- Presses a gland onto the stem packing of a water valve, and is retightened in service with a spanner from the side.
- Datum: the top rim of the bonnet, heights up the stem.
- Bonnet: M20 x 1 male thread from -13 mm to the rim; wider spanner flats begin at -17.8 mm.
- Gland: 16 mm collar, flat top at 3.7 mm when new, sinking by 2 mm as the packing is taken up.
- Stem: 8 mm, turning and sliding through.
- Handwheel: hub underside at 9.5 mm when the valve is shut; the two must not touch.
- Load: enough push to hold PTFE rings, 8 x 14 mm, against 16 bar.
- Outside the water, in damp rooms that are hosed down.
- Quantity: 20,000 a year.

Hexagon bar brings the spanner flats with it, so the nut needs only sawing, boring, threading, facing and chamfering. It stays outside the water, so 304 is enough.

At 23 mm across flats there is 1.5 mm of wall outside the M20 thread. The nut is 13.5 mm high. Its 2.3 mm cap presses on the gland, and a 10 mm hole clears the stem by 1 mm all round.

The thread is 9.7 mm long, with a 1.5 mm run-out at 19 mm bore under the cap, where the gland's collar also turns freely. When new, the nut reaches 7.5 mm down the bonnet's thread. After 2 mm of take-up it reaches 9.5 mm, still short of the thread's end at 13.

Its top stands at 6 mm, 3.5 mm below the wheel's hub with the valve shut. The corners are chamfered on both faces.

The model, in FreeCAD:

```python
"""Packing nut. Heights count from its open lower face, 7.5 mm below the bonnet's rim when new."""

from math import cos, radians, sin, tan

import FreeCAD as App
import Part
from FreeCAD import Vector

TOP_D = 20
NUT_AF = 23
NUT_HIGH = 13.5
NUT_HOLE = 10
NUT_CHAMFER = 20
NUT_INSET = 0.2
NUT_CORE, NUT_CAP, NUT_RUNOUT = 19, 2.3, 1.5


def chamfered_hexagon(flats, high):
    """A nut's hexagon, its corners turned off on both faces."""
    r, corner = flats / 2, flats / 2 / cos(radians(30)) + 0.1
    drop = (corner - r + NUT_INSET) * tan(radians(NUT_CHAMFER))
    across = flats / 2 / cos(radians(30))
    points = [Vector(across * cos(radians(60 * i)), across * sin(radians(60 * i)), 0) for i in range(6)]
    hexagon = Part.Face(Part.makePolygon(points + points[:1])).extrude(Vector(0, 0, high))
    lower = Part.makeCone(r - NUT_INSET, corner, drop)
    middle = Part.makeCylinder(corner, high - 2 * drop, Vector(0, 0, drop))
    upper = Part.makeCone(corner, r - NUT_INSET, drop, Vector(0, 0, high - drop))
    return hexagon.common(lower.multiFuse([middle, upper]))


depth = NUT_HIGH - NUT_CAP
result = (
    chamfered_hexagon(NUT_AF, NUT_HIGH)
    .cut(Part.makeCylinder(NUT_HOLE / 2, NUT_HIGH))
    .cut(Part.makeCylinder(NUT_CORE / 2, depth))
    .cut(Part.makeCylinder(TOP_D / 2, depth - NUT_RUNOUT))
)
Part.show(result)
```
